Behind the dark visor of a robot's head we need a black carrier for the eye lights. It backs the visor and hides the inside of the head. 300 a year.

Datum: the skull's centre; x across, z up. The face is an egg, 114 mm in radius, 111 mm high above the datum and 135 mm deep below it.
- The visor is 2 mm thick and flush with the face, about 189 x 103 mm.
- The head offers a land 4.5 mm under the face's surface. Inside it is an opening of 162 x 66 mm, centred at z = -2. Four M3 inserts sit in the land, square to the face, under the face's points (±90.5, 10) and (±45, -47).
- The eye board is flat, 148 x 48 x 1.6 mm, centred on the datum. Its lights stand 5.2 mm high, its screw holes are at (±70, 16) and (±48, -20), and a 10 mm high plug sits on its back at (0, -14).

The board is changed from the front. Keep the space nearer than 45 mm to the datum free for cables. A hand may press on the visor with 40 N.

The carrier joins a curved rim to a flat floor, with bosses and a window. Moulding in black ABS gives all of that in one shot, and the small tool opens straight fore and aft.

The rim fills the room between visor and land: 4.5 - 2.05 = 2.45 mm. A hand's push therefore goes straight through it to the head. Seen from the front, it stops at least 2.3 mm inside the recess's edge.

The lights need a flat board, so a tub of 154 x 58 mm is sunk into the curve, with 1.8 mm walls and 1 degree of draft. That leaves 3 mm at each end of the board. Four bosses lift the board 3.4 mm and have 1.7 mm pilot holes for 2.2 mm tapping screws. A 14 x 12 mm window passes the plug.

Four countersunk M3 holes hold the mask to the land. They stand square to the curved face, not along the tool's opening, so they are drilled afterwards. The sprue's 17 mm stub stays on the back, out of sight.

The part in build123d (millimetres):

```python
"""Eye mask. Is screwed to the land in the face's recess, backs the visor, and carries the eye board in a well, where it is changed from the front"""

import math
from build123d import *

WALL = 4
HEAD_R = 114
CROWN = 111
CHIN = 135
VISOR_T = 2
VISOR_CORNER = 17
VISOR_TOP, VISOR_SIDE, VISOR_BOTTOM = (92, 40, 43), (95, 0), (88, -54, -61)  # corner x and z, and z in the middle
MASK_DEEP = 4.5
MASK_WALL = 1.8
MASK_FLOOR = 66
MASK_RIM = 2.3
MASK_FILLET = 1
DRAFT = 1
MASK_SCREWS = [(side * x, z) for side in (-1, 1) for x, z in ((90.5, 10), (45, -47))]
PEG_D, PEG_END, SPRUE_TAPER = 3.6, 49, 1
WELL_W, WELL_H, WELL_Z, WELL_R = 154, 58, -2, 11
EYE_BOSS = 3.4
EYE_SOCKET = (0, -14)
EYE_WINDOW = (14, 12)
EYE_SCREWS = [(side * x, z) for side in (-1, 1) for x, z in ((70, 16), (48, -20))]
EYE_PILOT = 1.7
CLEAR = {3: 3.4, 4: 4.5, 5: 5.5, 6: 6.6}
SINK_D = 6.72
ON_FLOOR, HANGING = (Align.CENTER, Align.CENTER, Align.MIN), (Align.CENTER, Align.CENTER, Align.MAX)


def facing(point, way):
    """A plane at a point that faces that way, with its x level."""
    return Plane(point, x_dir=Vector(0, 0, 1).cross(way), z_dir=way)


def on_face(x, z, depth=0):
    """The plane that touches the front of the skull there, in the head; or of a skull that much smaller."""
    radius, high = HEAD_R - depth, (CROWN if z > 0 else CHIN) - depth
    y = -radius * math.sqrt(1 - (x / radius) ** 2 - (z / high) ** 2)
    return facing((x, y, z), Vector(x / radius ** 2, y / radius ** 2, z / high ** 2).normalized())


MASK_HEADS = [on_face(*spot).offset(-VISOR_T - 0.1) for spot in MASK_SCREWS]
EYES = Plane.XZ.offset(MASK_FLOOR + MASK_WALL + EYE_BOSS)  # the eye board's back, in the head


def egg_section(radius, above, below, depth):
    """Half the section of an egg about y, that far under its skin."""
    points = []
    for k in range(-10, 11):
        c, s, high = math.cos(k * math.pi / 20), math.sin(k * math.pi / 20), above if k > 0 else below
        points.append(Vector(radius * c, high * s) - Vector(c / radius, s / high).normalized() * depth)
    with BuildSketch() as section:
        with BuildLine():
            add(Edge.make_spline(points, [Vector(points[1].X, 0), Vector(-points[-2].X, 0)], parameters=list(range(len(points))), scale=False))
            Line(points[-1], points[0])
        make_face()
    return section.sketch


def egg(radius, above, below, depth=0):
    with BuildPart() as part:
        with BuildSketch(Plane.YZ):
            add(egg_section(radius, above, below, depth))
        revolve(axis=Axis.Z)
    return part.part


def skull(depth):
    return egg(HEAD_R, CROWN, CHIN, depth)


def visor_outline(inward=0):
    (top_x, top_z, crest), (side_x, side_z), (low_x, low_z, dip) = VISOR_TOP, VISOR_SIDE, VISOR_BOTTOM
    top, side, low = (top_x - inward, top_z - inward), (side_x - inward, side_z), (low_x - inward, low_z + inward)
    other = lambda point: (-point[0], point[1])
    with BuildSketch() as outline:
        with BuildLine():
            ThreePointArc(top, (0, crest - inward), other(top))
            ThreePointArc(other(top), other(side), other(low))
            ThreePointArc(other(low), (0, dip + inward), low)
            ThreePointArc(low, side, top)
        make_face()
        fillet(outline.vertices(), VISOR_CORNER - inward)
    return outline.sketch


def well(grown, floor):
    """The drafted room in front of the eyes."""
    with BuildPart() as room:
        with BuildSketch(Plane.XZ.offset(floor)):
            with Locations((0, WELL_Z)):
                RectangleRounded(WELL_W + 2 * grown, WELL_H + 2 * grown, WELL_R + grown)
        extrude(amount=HEAD_R - MASK_FLOOR, taper=-DRAFT)
        fillet(room.edges().group_by(Axis.Y)[-1], MASK_FILLET + grown)
    return room.part


def sunk_skull(depth, grown):
    """The skull at that depth, with the well sunk into it and its mouth rounded: the mask's front, or grown by a wall, its back."""
    with BuildPart() as form:
        add(skull(depth))
        add(well(grown, MASK_FLOOR + MASK_WALL - grown), mode=Mode.SUBTRACT)
        fillet(form.edges(Select.NEW), MASK_FILLET + MASK_WALL - grown)
    return form.part


def sprue(length):
    """Widest at the mask, so that it leaves the mould with it."""
    with BuildPart() as cone:
        with Locations(Plane((0, -MASK_FLOOR, 0), z_dir=(0, 1, 0))):
            Cone(PEG_D / 2, PEG_D / 2 - length * math.tan(math.radians(SPRUE_TAPER)), length, align=ON_FLOOR)
    return cone.part


drilled = True

with BuildPart() as mask:
    for y, inward in ((PEG_END - 5, MASK_RIM), (HEAD_R, MASK_RIM + 0.8)):  # the rim has draft
        with BuildSketch(Plane.XZ.offset(y)):
            add(visor_outline(inward))
    loft()
    add(sunk_skull(VISOR_T + 0.05, 0), mode=Mode.INTERSECT)
    add(sunk_skull(MASK_DEEP, MASK_WALL), mode=Mode.SUBTRACT)
    add(sprue(MASK_FLOOR - PEG_END))  # its stub stays, out of sight
    if drilled:
        with Locations(*MASK_HEADS):
            CounterSinkHole(CLEAR[3] / 2, SINK_D / 2, WALL, 90)
    with Locations(EYES):
        with Locations(*EYE_SCREWS):
            Cone(2.9, 2.7, EYE_BOSS, align=HANGING)
            Cylinder(EYE_PILOT / 2, EYE_BOSS + 2 * MASK_WALL, align=HANGING, mode=Mode.SUBTRACT)
    with BuildSketch(EYES):  # window for the board's socket
        with Locations(EYE_SOCKET):
            RectangleRounded(*EYE_WINDOW, 2)
    extrude(amount=-EYE_BOSS - 2 * MASK_WALL, taper=DRAFT, mode=Mode.SUBTRACT)

result = mask.part
```
